This bracket joins two upright struts to the back plate of a wearable arm support, and sets how far out the shoulder sits. Datum: the middle of its contact face on the plate, x across, y up, z away from the plate.

Requirements:
- Four M4 threads in sliding nuts behind the plate, at (±7, ±12).
- Two flat struts, 2.66 mm thick, with inner faces 44 mm apart at x = ±22. Each has two M5 bolts at y = ±12, z = 14.
- Lock nuts for those bolts, 8 mm across flats and 6.2 mm high, go between the struts.
- The four M4 screws are loosened from behind to adjust the width.
- The struts bring 15 N m about z, or 10 N m about x or y.
- 150 a year.

Two struts that must stay parallel, 44 mm apart, call for one U-shaped piece: a base on the plate and a leg against each strut. It is laser-cut from 2.66 mm sheet and folded twice.

The worst load is the 10 N m about x. Each strut brings half of it, which pulls at one bolt and pushes at the other with 5000 / 24 = 208 N, 16.3 mm from the nearest screw. Half the base, less its 4.5 mm hole, is 16.5 mm wide and sees about 175 MPa. Mild steel holds that, and it folds to a 3 mm inside radius.

The legs are 21 mm high and 42 mm long. That leaves 4 mm of steel above the 5.5 mm bolt holes, and more than 5 mm between them and the bend, so folding doesn't pull them oval. The open side faces away from the plate, so a key reaches all four clamp screws between the lock nuts.

The model, in CadQuery:

```python
"""Width slider."""

import cadquery as cq

T = 2.66
BEND_R = 3
CLEAR = {3: 3.4, 4: 4.5, 5: 5.5}
BLOCK_PITCH = 14
CHANNEL_W, CHANNEL_LEG, CHANNEL_HOLE = 44, 21, 14  # the slider, outside
SLIDER_L = 42
SLIDER_PITCH = 24


def channel(length, pitch):
    inside = (
        cq.Workplane("XY", origin=(0, 0, T))
        .box(CHANNEL_W - 2 * T, length, CHANNEL_LEG - T, centered=(True, True, False))
        .edges("|Y and <Z")
        .fillet(BEND_R)
    )
    leg_holes = (
        cq.Workplane("YZ")
        .pushPoints([(-pitch / 2, CHANNEL_HOLE), (pitch / 2, CHANNEL_HOLE)])
        .circle(CLEAR[5] / 2)
        .extrude(CHANNEL_W, both=True)
    )
    return (
        cq.Workplane("XY")
        .box(CHANNEL_W, length, CHANNEL_LEG, centered=(True, True, False))
        .edges("|Y and <Z")
        .fillet(BEND_R + T)
        .cut(inside)
        .edges("|X and >Z")
        .fillet(4)
        .cut(leg_holes)
    )


# two screws in each sliding nut, whose long tongue runs in a slot of the plate and keeps the slider square
slider = (
    channel(SLIDER_L, SLIDER_PITCH)
    .faces("<Z")
    .workplane(origin=(0, 0, 0))
    .rarray(BLOCK_PITCH, SLIDER_PITCH, 2, 2)
    .hole(CLEAR[4])
)

result = slider
```
